One bracket joins the right post, the shoulder drive and the back's cross bar. Coordinates are (up, forward) in mm from the bar's mid-height, on the drive's mounting plane; "in" is toward the wearer.

- Drive, on the outer side: M4 at (87.1, −29.3), (102.1, 14.2), (55.5, 32.2), (37.6, −10.3); 3 mm dowels at (102.2, −11.5), (38.2, 13.1). Its 5 mm cable passes at (43.3, −23.2) in a 7 mm sleeve.
- Post: 20 mm diameter, top at (−21.2, −3.8), 9.5 in. Going down it leans 10° forward and 7° outward. A 5 mm cable leaves its top.
- Bar: 25 mm high, against a face at −34 forward; two M5 at ±6.5 up, 13 in.
- Front trim plate: face at 30 forward; M3 at 19, −6, −16 and −47 up, 3 in.
- Post shield: M3 at (4, 20), (4, −4), faces 4.5 out.

A boom puts up to 533 N downward at 210 forward, 4 out. Used outdoors. 200 a year.

Three interfaces at odd angles need true faces and bores, so I mill the bracket from a 6061 block. At 200 a year a casting would need its tool and most of the same machining.

The body is a 6 mm plate in the plane of the boom's load, where it is stiffest. A window lightens it between the post and the drive. At the window the strips are 9 mm wide in front and about 16 mm behind. There 533 N gives 116 N m in the plate's plane and 3.7 N m across it, about 75 MPa together. The trim plate's M3 hole at 19 up takes about 21 of the front strip's 54 mm², which raises this to about 110 MPa; 6061-T6 yields at about 240 MPa. Behind the motor the plate is pocketed to 1.5 mm, inside the ring of drive screws.

The post enters a leaning 20.1 mm bore for about 33 mm. It is bonded, and two M4 screws bear on it. An 8 mm hole carries on for the cable. A boss 19 mm deep gives the bar's M5 threads their metal.

The part is tumbled and anodised.

The part in build123d (millimetres):

```python
"""Right shoulder bracket. The origin is the brief's; X is up, Y backward and Z outward.
The left bracket, which has Y forward, is built first and then mirrored."""

import cmath
import functools
import math
from build123d import *

HIP_AXIS = (204, -14, 380)  # on the hip pod's inner face
SHOULDER_AXIS = (166, -18, 882)  # on the shoulder pod's inner face
LEAN_BACK, LEAN_IN = 10, 7  # hip pod and post
POD_PITCH = 21  # shoulder pod, nose up
RAIL_X = 173.5  # middle of the post rail
UPPER_Z = 786
UPPER_Y = 84
PITCH = {2.5: 0.45, 3: 0.5, 4: 0.7, 5: 0.8}  # ISO coarse threads
CLEAR = {2.5: 2.9, 3: 3.4, 4: 4.5, 5: 5.5}
MOTOR_X = 72
CAP_Z = -14
MOUNT_SCREWS = [(94, 26.5), (48, 25), (48, -25), (94, -26.5)]
MOUNT_DOWELS = [(MOTOR_X, 34.3), (MOTOR_X, -34.3)]
CABLE_ENTRY = (103, 16.5)
HEAD_X = 224
HEAD_Z = -10.5
POST_TO = 168
POST_D = 20
BRACKET_Y, BRACKET_T, BRACKET_FOOT, SOCKET_TOP, SOCKET_Z = 50, 6, -54, -14, (-22.5, 7)
BRACKET_FRONT = 30
END_SCREWS = (19, -6, -16, -47)
BAR_SCREWS = [(6.5, -13), (-6.5, -13)]
GUARD_Z = 4.5
GUARD_SCREWS = [(4, 20), (4, -4)]
SOCKET_SCREWS = (141, 159)  # along the post
BAR_W = 25


def side_frame(x, y, z):
    return Plane((x, y, z), (0, 0, 1), (1, 0, 0)).location


POST = side_frame(RAIL_X, *HIP_AXIS[1:]) * Rot(0, 0, -LEAN_BACK)
HEAD_ON_POST = Pos(HEAD_X, 0, HEAD_Z) * Rot(0, LEAN_IN, 0)
BOOM = side_frame(*SHOULDER_AXIS)
BOOM_ANGLE = 90 + POD_PITCH
SHOULDER = BOOM * Rot(0, 0, -BOOM_ANGLE)
BRACKET = side_frame(SHOULDER_AXIS[0] + CAP_Z, BRACKET_Y, UPPER_Z)
POD_ON_BRACKET, POST_ON_BRACKET = BRACKET.inverse() * SHOULDER, BRACKET.inverse() * POST * HEAD_ON_POST
ACROSS = Plane((0, 0, 0), (1, 0, 0), (0, -1, 0))  # sketches in X and Z
CUT = Mode.SUBTRACT


def course(corners, closed=False):
    """Straights and arcs through corners (x, y, radius), each as (start, end, angle turned)."""
    spots, arcs = [complex(c[0], c[1]) for c in corners], []
    for k, (corner, spot) in enumerate(zip(corners, spots)):
        if len(corner) < 3:
            arcs.append((spot, spot, 0))
            continue
        come, go = spot - spots[k - 1], spots[(k + 1) % len(spots)] - spot
        turn = cmath.phase(go / come)
        back = corner[2] * math.tan(abs(turn) / 2)
        arcs.append((spot - back * come / abs(come), spot + back * go / abs(go), turn))
    return joined(arcs, closed)


def joined(arcs, closed):
    runs = []
    for arc, after in zip(arcs, arcs[1:] + arcs[:closed]):
        runs += [arc, (arc[1], after[0], 0)]
    return [run for run in runs if abs(run[1] - run[0]) > 1e-6]


def enclosed(runs):
    with BuildSketch() as sketch:
        with BuildLine():
            for start, end, turn in runs:
                middle = (start + end) / 2 - 0.5j * (end - start) * math.tan(turn / 4)
                spots = [(p.real, p.imag) for p in (start, middle, end)]
                ThreePointArc(*spots) if turn else Line(spots[0], spots[2])
        make_face()
    return sketch.sketch


def outline(*corners):
    return enclosed(course(corners, True))


def rectangle(x0, x1, y0, y1, r=0):
    return outline(*[(x, y, r) if r else (x, y) for x, y in ((x0, y0), (x1, y0), (x1, y1), (x0, y1))])


def discs(points, r):
    with BuildSketch() as sketch:
        with Locations(*points):
            Circle(r)
    return sketch.sketch


def belted(*circles):
    """The outline of a belt round circles (x, y, r), given anticlockwise."""
    normals = []
    for a, b in zip(circles, circles[1:] + circles[:1]):
        span = complex(b[0] - a[0], b[1] - a[1])
        normals.append(cmath.phase(span) - math.acos((a[2] - b[2]) / abs(span)))
    return enclosed(joined([(complex(x, y) + cmath.rect(r, normals[k - 1]), complex(x, y) + cmath.rect(r, normals[k]), (normals[k] - normals[k - 1]) % math.tau) for k, (x, y, r) in enumerate(circles)], True))


def blended(sketch, r):
    """The sketch with the radius r of a cutter in its inside corners; with a negative r, in its outside corners."""
    rim = sketch.faces()[0].outer_wire().offset_2d(r).offset_2d(-r)
    face = Face(rim)
    return Sketch([face if face.normal_at().Z > 0 else -face])


def layer(sketch, z0, z1, mode=Mode.ADD, on=Plane.XY):
    """Extrudes a sketch between two heights above a plane."""
    extrude(on.offset(z0).location * sketch, amount=z1 - z0, dir=on.z_dir, mode=mode)


def revolved(profile):
    """A body of revolution about Z from corners (r, z, radius)."""
    with BuildPart() as body:
        revolve(ACROSS.location * outline(*profile), Axis.Z)
    return body.part


def facing(point, way):
    return Plane(point, z_dir=way).location


def sink(places, profile, above=0.0):
    """Cuts a round hole of that profile (r, z) at each place, whose Z points out of the work."""
    tool = revolved([(0, above), *([(profile[0][0], above)] if above else []), *profile, *([(0, profile[-1][1])] if profile[-1][0] else [])])
    add([place * tool for place in places], mode=CUT)


def drilled(places, d, depth, above=0.0):
    sink(places, [(d / 2, 0), (d / 2, -depth)], above)


def point_of(d, depth):
    return [(d / 2, -depth), (0, -depth - 0.3 * d)]


def tapped(places, d, depth, above=0.0):
    """A blind thread, over the tap drill's hole."""
    core = d - PITCH[d]
    sink(places, [(d / 2, 0), (d / 2, -depth), (core / 2, -depth), *point_of(core, depth + 2 * PITCH[d])], above)


def seen(frame, points, z=0):
    """Points of another frame, in X and Y of this one."""
    return [tuple((frame * Pos(x, y, z)).position)[:2] for x, y in points]


def socket_screw_places():
    return [Pos(*seen(POST_ON_BRACKET, [(x, 0)])[0], SOCKET_Z[0]) * Rot(180, 0, 0) for x in SOCKET_SCREWS]


@functools.cache
def make_left_shoulder_bracket():
    lobes = seen(POD_ON_BRACKET, [(95, 27), (MOTOR_X, 33), (34, 19), (34, -19), (MOTOR_X, -33), (95, -27), (99, 0)])  # the drive's seat
    rear = BRACKET_Y - UPPER_Y
    (_, low), (_, high) = seen(POST_ON_BRACKET, [(POST_TO - 35, 0), (POST_TO + 6, 0)])
    socket = outline((BRACKET_FOOT, low - 12.5, 3), (SOCKET_TOP, high - 12.5, 3), (SOCKET_TOP, high + 12.5, 3), (BRACKET_FOOT, low + 12.5, 3))
    boss = rectangle(-BAR_W / 2, BAR_W / 2, rear, rear + 10, 1)
    column = outline((BRACKET_FOOT, low - 12.5, 3), (-BAR_W / 2, high - 12.5), (-BAR_W / 2, rear, 1), (BAR_W / 2, rear, 1), (50, -28), (60, BRACKET_FRONT), (BRACKET_FOOT, BRACKET_FRONT, 3))
    with BuildPart() as bracket:
        layer(blended(belted(*[(x, y, 5) for x, y in lobes]) + column, 5.2), -BRACKET_T, 0)  # inside corners keep the cutter's radius
        layer(socket, SOCKET_Z[0], GUARD_Z)
        layer(socket & rectangle(BRACKET_FOOT - 1, BRACKET_FOOT + 20, -50, 50), 0, SOCKET_Z[1])
        layer(boss, -19, 0)
        layer(discs(GUARD_SCREWS, 4), 0, GUARD_Z)
        layer(outline((12, -18, 4.2), (33, -14, 4.2), (33, 21, 4.2), (12, 21, 4.2)), -BRACKET_T, 0, CUT)
        layer(POD_ON_BRACKET * Pos(0, 0, CAP_Z) * outline((38, -15, 5), (70, -25, 8), (96, -15, 8), (96, 15, 8), (70, 25, 8), (38, 15, 5)), -BRACKET_T, -1.5, CUT)
        layer(discs(seen(POD_ON_BRACKET, MOUNT_SCREWS), CLEAR[4] / 2) + discs(seen(POD_ON_BRACKET, MOUNT_DOWELS) + GUARD_SCREWS, 1.5), -BRACKET_T, GUARD_Z, CUT)
        layer(discs(seen(POD_ON_BRACKET, [(CABLE_ENTRY[0] + 1, -CABLE_ENTRY[1])]), 3.5), -BRACKET_T, 0, CUT)
        mouth = [POST_ON_BRACKET * Pos(POST_TO - 40, 0, 0) * Rot(0, -90, 0)]
        drilled(mouth, POST_D + 0.1, 40)
        drilled(mouth, 8, 50)
        drilled(socket_screw_places(), 4, 10)
        drilled([facing((x, rear, z), (0, -1, 0)) for x, z in BAR_SCREWS], 5, 10)
        tapped([facing((x, BRACKET_FRONT, -BRACKET_T / 2), (0, 1, 0)) for x in END_SCREWS], 3, 6)
    return bracket.part


left = make_left_shoulder_bracket()
about = Plane.XZ

with BuildPart() as right:
    add(left)
    mirror(about=about, mode=Mode.REPLACE)

result = right.part
```
